- Couples a gearmotor's shaft to the latch spindle above it, and carries the flag that sensors read.
- Datum: motor plate's top on the common axis; Z up; mm.
- Motor shaft: 7.96 across, ends at Z 10.2. Spindle: 11.97 across, begins at Z 11.5. Both have a flat, 1 deep, facing +X.
- Flag: 2.66 thick, its upper face at Z 17.5. It has a 22.3 hole in its middle and three 3.4 holes at radius 14.2, at 60°, 180° and 300° from +X. M3 x 8 screws come from below.
- Room: the bearing housing lies at Z 25. Screw heads stand up to Z 4 outside radius 13.7. Stop pins hang down to Z 13.8 outside radius 19.5.
- Motion: 70° to and fro, 50 times an hour, with up to 1.7 N m.
- The motor is fitted from below, so the hub must slip onto the spindle.
- One per opener, 300 openers a year.

Two shafts of different size meet end to end, so I join them with one stepped sleeve, turned from 303 stainless steel. The 8 mm and 12 mm bores are cut in one chucking and so share an axis.

- **Length:** 23.5 mm leaves 1 mm above the motor plate and 0.5 mm under the bearing housing. The step lies between the shaft ends, so neither bottoms.
- **Torque:** an M4 set screw bears on each shaft's flat. The flats also fix the angle between motor, flag and spindle. Loosening one screw frees its shaft.
- **Flange:** at the top the hub widens to 35 mm, which clears the stop pins by 2 mm. The flag slips over the 22 mm body and is screwed up against the flange. Its 7 mm thickness holds the whole M3 thread.
- **Body:** 22 mm passes inside the motor screws' heads with 2.7 mm to spare.
- **Screw places:** the upper set screw runs through the flange 60° from the nearest flag screws, so their holes don't meet.

CAD program (CadQuery, mm):

```python
"""Drive hub. Its lower end is z = 0 here, which is Z 1 from the motor plate's top."""

from math import cos, radians, sin
import cadquery as cq


def polar(radius, angle):
    return radius * cos(radians(angle)), radius * sin(radians(angle))


LEAD_IN = 0.3
SHAFT_D = 12
MOTOR_SHAFT_D = 8
HUB_D, HUB_L, HUB_FLANGE_D, HUB_FLANGE_T, HUB_STEP, HUB_SCREW_LOW = 22, 23.5, 35, 7, 10, 5
HUB_SCREW_HIGH = HUB_L - HUB_FLANGE_T / 2
FLAG_SCREWS = [polar(14.2, angle) for angle in (60, 180, 300)]

flange = (
    cq.Workplane("XY")
    .workplane(offset=HUB_L - HUB_FLANGE_T)
    .circle(HUB_FLANGE_D / 2)
    .extrude(HUB_FLANGE_T)
)

# M4 set screws, on the shafts' flats
set_screws = (
    cq.Workplane("YZ")
    .pushPoints([(0, z) for z in (HUB_SCREW_LOW, HUB_SCREW_HIGH)])
    .circle(4 / 2)
    .extrude(HUB_FLANGE_D)
)

hub = (
    cq.Workplane("XY")
    .circle(HUB_D / 2)
    .extrude(HUB_L)
    .union(flange)
    .faces(">Z")
    .workplane(origin=(0, 0, HUB_L))
    .cboreHole(MOTOR_SHAFT_D, SHAFT_D, HUB_L - HUB_STEP)
    .faces("<Z or >Z")
    .edges()
    .chamfer(LEAD_IN)
    .faces(">Z")
    .workplane(origin=(0, 0, HUB_L))
    .pushPoints(FLAG_SCREWS)
    .hole(3, HUB_FLANGE_T)  # M3
    .cut(set_screws)
)

result = hub
```
